The analyzer draws its cooling air up through slots in a steel floor. I need the drawer that holds the filter mat over them. A user must pull it out with one finger, without tools, and it must then stay put by itself.

Measure from the floor's upper face, its centre line and its front edge. The floor is 1.5 mm thick, with upturned sides 142 mm apart and an inside bend radius of 1.5 mm. Its 24 slots, each 26 × 6 mm with round ends, lie in two rows 35 to 92 mm back, within 58 mm of the centre line. A finger notch, 44 mm wide, runs from the front edge to 26 mm back. A plate edge 100 mm back stops the drawer. The frame above starts at height 20.5, and the cabinet's front is 8 mm ahead of the floor edge. The bench is 14 mm below the floor's underside.

The mat is 6 mm thick and lies flat; air passes upward. Make 700 a year.

The drawer needs a thin grid, four walls and a grip in one piece, so I mould it in flame-retardant PC-ABS.

It is 141 mm wide, 102 mm long and 20 mm high, with 2 mm walls and 1° of draft. That leaves 0.5 mm at each upturned side and above. The lower outside edge is rounded by 2 mm to clear the floor's bend.

The bottom is a grid of twelve openings, 27 × 25 mm, about 80 cm² in all, with 5 mm ribs to carry the mat. The drawer lies on the floor, so air gets in only where the openings meet the slots or the finger notch. That leaves about 32 of the slots' 36 cm², and 7.5 cm² at the notch.

A lip, 36 mm wide and 3 mm deep, hangs through the finger notch. A finger hooks behind it from below, and nothing sticks out in front. The lip ends 12.5 mm above the bench, which is tight for a thick finger in a glove, so try a sample before the mould is cut.

The floor is steel, so two 6 × 2 mm magnets hold the drawer. They are glued in flush, in 6.1 mm holes where ribs cross, because a 5 mm rib alone is too narrow for them.

CAD program (CadQuery, mm):

```python
"""Filter drawer.

The origin lies on the centre line, 49 mm behind the floor's front edge and 20 mm above its upper face, at the drawer's rim.
y points to the back and z up. PLINTH_Y and GRIP_Y count from the cabinet's front.
"""

import cadquery as cq

AM_W = 153
SIDE_T = 4
AM_IN = AM_W - 2 * SIDE_T
SHEET = 1.5
PLINTH_Y = 6
DRAFT = 1
DRAWER_L = 102
DRAWER_H = 20
DRAWER_WALL = 2
DRAWER_W = AM_IN - 2 * SHEET - 1
GRIP_W, GRIP_T, GRIP_H, GRIP_Y = 36, 1.4, 3, 11
DRAWER_MAGNETS = [(x, -15) for x in (-32, 32)]  # they hold the drawer on the steel floor


def pad(width, length, r):
    """The sketch of a rounded rectangle."""
    return cq.Sketch().rect(width, length).vertices().fillet(r)


def tray(width, length, r, depth, edge):
    """The outer body of a moulded tray whose rim lies on z = 0; a negative depth hangs it below."""
    body = cq.Workplane("XY").placeSketch(pad(width, length, r)).extrude(depth, taper=DRAFT)
    return body.faces(">Z" if depth > 0 else "<Z").edges().fillet(edge)


def drawer_skin():
    front = GRIP_Y - PLINTH_Y - DRAWER_L / 2
    # a lip to pull it by
    lip = (
        cq.Workplane("XY", origin=(0, front + GRIP_T / 2, -DRAWER_H))
        .placeSketch(pad(GRIP_W, GRIP_T, 0.6))
        .extrude(-GRIP_H)
    )
    return tray(DRAWER_W, DRAWER_L, 3, -DRAWER_H, 2).union(lip)


drawer = drawer_skin().cut(
    tray(DRAWER_W - 2 * DRAWER_WALL, DRAWER_L - 2 * DRAWER_WALL, 2, DRAWER_WALL - DRAWER_H, 1)
)
drawer = (
    drawer.copyWorkplane(cq.Workplane("XY", origin=(0, 0, -DRAWER_H)))
    .rarray(32, 30, 4, 3)  # grid under the mat
    .placeSketch(pad(27, 25, 3))
    .cutBlind(DRAWER_WALL)
)
drawer = (
    drawer.copyWorkplane(cq.Workplane("XY", origin=(0, 0, -DRAWER_H)))
    .pushPoints(DRAWER_MAGNETS)
    .circle(6.1 / 2)
    .cutBlind(DRAWER_WALL)
)

result = drawer
```
